A 400 kg pane hangs on this horizontal bar, which is welded at its middle to a neck 127 mm wide and 50.8 mm high. Two sliding sleeves, 80 mm long and 51.75 mm square inside, carry half the load each and are fixed by 10 mm screws from front to back. Their 290 mm suction cups sit 44.5 mm nearer the middle than the screws, and must adjust from almost touching to about 735 mm from centre. Two hose tees need M4 fixings, above and below, 120 mm left of centre. The bar works in rain, upright or flat; 150 a year.

The sleeves call for a square tube of 50.8 mm, which leaves them 0.95 mm of play for the zinc. I saw S355 tube to 1,670 mm and drill it in a jig.

The wall is 4.76 mm. With a sleeve in its last hole, 780 mm out, the cups take 1,962 N at 672 mm from the neck's edge: 1,318 N m, or 115 MPa. Laid flat, the tube sees about the same at its innermost screw hole, where drilling weakens the loaded faces.

Six 10.5 mm holes a side start at 195 mm, which puts the cups' centres 301 mm apart, just clear of each other. They follow at 117 mm pitch. Beyond the last hole, 55 mm of tube carry the sleeve's end and leave room for a plug. Two tapped M4 holes take the hose tees. The bar is galvanised after welding to its neck.

The model, in FreeCAD:

```python
"""Crossbar, from its middle: y runs along it to the right, x is up and z points forward."""

import FreeCAD as App
import Part
from FreeCAD import Vector

T5 = 4.76
CORNER = 1.5
FRAME_TUBE = 50.8
CROSSBAR_L, CROSSBAR_HOLES, TEE_X = 1670, [195 + 117 * k for k in range(6)], -120
CROSSBAR_WALL = T5  # so heavy because the whole pane hangs on it
X, Z = Vector(1, 0, 0), Vector(0, 0, 1)
SIDES = (-1, 1)


def rounded(w, h, r, start, end):
    """A solid bar along y, w wide and h high, with its long edges rounded."""
    box = Part.makeBox(w, end - start, h, Vector(-w / 2, start, -h / 2))
    long_edges = [e for e in box.Edges if e.BoundBox.YLength > (end - start) / 2]
    return box.makeFillet(r, long_edges)


def holes(shape, d, points, way=Z):
    """Cuts holes at the points, right through along the way."""
    drills = [Part.makeCylinder(d / 2, 2 * FRAME_TUBE, Vector(*p) - way * FRAME_TUBE, way) for p in points]
    return shape.cut(drills)


def tube(w, h, wall, start, end):
    """A box tube along y, w wide and h high."""
    outer = rounded(w, h, CORNER * wall, start, end)
    inner = rounded(w - 2 * wall, h - 2 * wall, (CORNER - 1) * wall, start, end)
    return outer.cut(inner)


bar = tube(FRAME_TUBE, FRAME_TUBE, CROSSBAR_WALL, -CROSSBAR_L / 2, CROSSBAR_L / 2)
bar = holes(bar, 10.5, [(0, s * y, 0) for s in SIDES for y in CROSSBAR_HOLES])
bar = holes(bar, 4, [(0, TEE_X, 0)], X)

result = bar
Part.show(result)
```
